Design the propeller for two of a quadcopter's four rotors, turning anticlockwise seen from above. In hover it lifts 4.7 N at about 5,000 rpm; it may reach 10 N, and the motor's free speed is 9,400 rpm. It sits on a flat metal seat 13 mm across. From that seat rises a driving boss 1.6 mm high and 8 mm in diameter with two flats 6.2 mm apart, then an M5 stud that ends 13.2 mm above the seat. A washer 1 mm thick and a lock nut 5 mm high go on top, and the stud must come through the nut. The other two rotors turn clockwise and have the same seat, boss and stud. Peak torque is 0.157 N m. The next rotor, of equal size, has its axis 287 mm away. It flies outdoors in dry air, and pilots change it by hand with a spanner. Volume is 8,000 a year.

At 8,000 a year a twisted blade has to come out of a mould. Glass-filled nylon, PA6-GF30, is stiff enough for thin sections and tougher than a brittle plastic when it touches the ground.

The diameter is 254 mm, which leaves 33 mm to the neighbouring disc. In hover the air goes down through the disc at about 6 m/s. A pitch of 119 mm sets the blade at 11° at three quarters of the radius, where the air arrives at about 7°, so some 4° is left to make lift. Inside about 47 mm radius the blade angle is held at 22°. The chord peaks at 28.5 mm, and the thickness falls from 3.4 mm near the hub to 1 mm at the tip.

The hub is 6.4 mm high, so the stud shows 0.8 mm above the nut. A pocket 1.8 mm deep, with flats 6.4 mm apart, takes the driving boss and leaves the hub resting on its seat. The 5.1 mm bore is drilled after moulding.

Without a mark, nothing on the propeller would show which way it turns, and it also fits the two clockwise rotors. There it would push down instead of up and tip the aircraft over at take-off. So each blade has an arrow on its upper face that points to the leading edge, 10 mm long and raised 0.3 mm, about 35 mm from the axis. The arrow doesn't keep the propeller off a clockwise rotor: the pilot has to check it against the way that the rotor turns.

CAD program (CadQuery, mm):

```python
"""Anticlockwise propeller."""

import math
import cadquery as cq

DRAFT = 1
KEY_D, KEY_FLATS, KEY_HEIGHT, KEY_PLAY = 8, 6.2, 1.6, 0.2  # two flats drive the propeller, so that its nut carries no torque
PROP_R, PROP_PITCH, HUB_D, HUB_HEIGHT, PROP_BORE = 127, 119, 13.5, 6.4, 5.1
BLADE = [(4.5, 8.5, 3.6), (11, 9.5, 3.4), (19, 13.5, 2.8), (29, 18.5, 2.4), (40, 23, 2.2), (52, 26.5, 2.0), (64, 28.5, 1.9), (77, 28.5, 1.7),
         (89, 26.5, 1.6), (101, 23, 1.4), (112, 18, 1.3), (121, 12.5, 1.1), (PROP_R, 7, 1.0)]
BLADE_EDGE, BLADE_CAMBER, BLADE_LEAD, BLADE_STEEPEST = 0.85, 0.035, 0.45, 22  # edge thickness
ARROW_AT, ARROW_HEIGHT = 35, 0.3  # shows the pilot which way the propeller turns
ARROW = [(0, 4), (-3.5, 0), (-1, 0), (-1, -6), (1, -6), (1, 0), (3.5, 0)]  # its tip points to the leading edge


def turned(profile):
    """A piece from its (radius, z) outline."""
    return cq.Workplane("XZ").polyline(profile).close().revolve(360, (0, 0, 0), (0, 1, 0))


def blade_line(r, chord, share):
    """(y, z) of the camber line, from the trailing edge (share 0) to the leading edge (1)."""
    angle = min(math.atan(PROP_PITCH / (2 * math.pi * r)), math.radians(BLADE_STEEPEST))
    y = (share - 1 + BLADE_LEAD) * chord * math.cos(angle)
    return y, HUB_HEIGHT / 2 + y * math.tan(angle) + BLADE_CAMBER * chord * (4 * share * (1 - share) - 0.5)


def blade_section(r, chord, thick):
    sides = []
    for side in (1, -1):
        points = []
        for share, swell in ((0, 0), (0.2, 0.45), (0.45, 0.88), (0.68, 1), (0.88, 0.68), (1, 0)):
            y, z = blade_line(r, chord, share)
            points.append(cq.Vector(r, y, z + side * (BLADE_EDGE + (thick - BLADE_EDGE) * swell) / 2))
        sides.append(points)
    upper, lower = sides
    knots = [0, 0.2, 0.45, 0.68, 0.88, 1]
    return cq.Wire.assembleEdges([
        cq.Edge.makeSpline(upper, parameters=knots),
        cq.Edge.makeLine(upper[-1], lower[-1]),
        cq.Edge.makeSpline(lower, parameters=knots),
        cq.Edge.makeLine(lower[0], upper[0]),
    ])


def key_pocket():
    depth = 2 * KEY_HEIGHT
    spread = depth * math.tan(math.radians(DRAFT))
    top, bottom = (
        cq.Sketch()
        .circle((KEY_D + KEY_PLAY) / 2 + grow)
        .rect(2 * KEY_D, KEY_FLATS + KEY_PLAY + 2 * grow, mode="i")
        for grow in (0, spread)
    )
    return (
        cq.Workplane("XY", origin=(0, 0, KEY_HEIGHT + KEY_PLAY))
        .placeSketch(top, bottom.moved(cq.Location(cq.Vector(0, 0, -depth))))
        .loft()
    )


def propeller_blank():
    blade = cq.Workplane(obj=cq.Solid.makeLoft([blade_section(*station) for station in BLADE]))
    arrow = (  # cut from a raised copy of the blade, so that it follows the upper face
        cq.Workplane("XY")
        .center(ARROW_AT, 0)
        .polyline(ARROW)
        .close()
        .extrude(HUB_HEIGHT + 2, taper=DRAFT)
        .intersect(blade.translate((0, 0, ARROW_HEIGHT)))
    )
    propeller = turned([(0, 0), (HUB_D / 2 - 0.15, 0), (HUB_D / 2, HUB_HEIGHT / 2), (HUB_D / 2 - 0.15, HUB_HEIGHT), (0, HUB_HEIGHT)])
    for angle in (0, 180):
        propeller = propeller.union(blade.rotate((0, 0, 0), (0, 0, 1), angle))
        propeller = propeller.union(arrow.rotate((0, 0, 0), (0, 0, 1), angle))
    return propeller.cut(key_pocket())


propeller = propeller_blank().cut(cq.Workplane("XY").circle(PROP_BORE / 2).extrude(HUB_HEIGHT))

result = propeller
```
